Gloved hands must lock and release the lower housing of a split current transformer, without tools. Two of these parts do it, each passing from front to back as a cross pin. Distances are from the housing's front face.
- Plastic housing, 36 mm deep, with a 4.2 mm hole at the front.
- Inside, from 4 to 32 mm, a tongue of the upper housing with a 5 mm hole rests on the part.
- A fixed nut at the back has an M4 x 0.7 thread from 32.3 to 39.5 mm, then a 5 mm bore to 44 mm.
- Crosswise load about 33 N each, from springs.
- Neighbouring lugs stand 9.7 mm proud of the front face; stay below them.
- Indoor switchboard air, no coating that flakes.
- 60,000 a year.

As a pin it has an easy job: 33 N on a 4 mm steel shank. Grip and price matter more, and at 60,000 a year cold heading wastes far less steel than turning a 12 mm head down to 4 mm.

The head is 12 mm across and 7.5 mm high, below the lugs, with 40 fine grooves for a gloved grip. It holds about 820 mm³, equal to 65 mm of 4 mm wire, far too long to upset. So the blank starts from thicker wire and the shank is extruded. C10C steel allows both; nickel plating protects it.

The shank is 40 mm long. Its end passes the nut's thread by 0.5 mm and stays hidden in the bore behind. Only the last 12 mm is threaded, so the tongue rests mostly on plain shank and the rolled thread stays short. A 0.5 mm chamfer at the tip helps it find the holes.

CAD program (build123d, mm):

```python
"""Thumb screw."""

from build123d import *

THREAD = 4
KNOB_D = 12
HEAD_H = 7.5
HEAD_R = 1
KNOB_EDGE = 0.6
KNURLS, KNURL_DEPTH = 40, 0.25
SHANK_L = 40
TIP = 0.5
UP = (Align.CENTER, Align.CENTER, Align.MIN)
DOWN = (Align.CENTER, Align.CENTER, Align.MAX)

with BuildPart() as screw:
    Cylinder(KNOB_D / 2, HEAD_H, align=UP)
    fillet(screw.edges().sort_by(Axis.Z)[-1], HEAD_R)
    chamfer(screw.edges().sort_by(Axis.Z)[0], KNOB_EDGE)
    with BuildSketch():
        with PolarLocations(KNOB_D / 2, KNURLS):
            RegularPolygon(KNURL_DEPTH, 4)
    extrude(amount=HEAD_H, mode=Mode.SUBTRACT)
    Cylinder(THREAD / 2, SHANK_L, align=DOWN)
    chamfer(screw.edges().sort_by(Axis.Z)[0], TIP)

result = screw.part
```
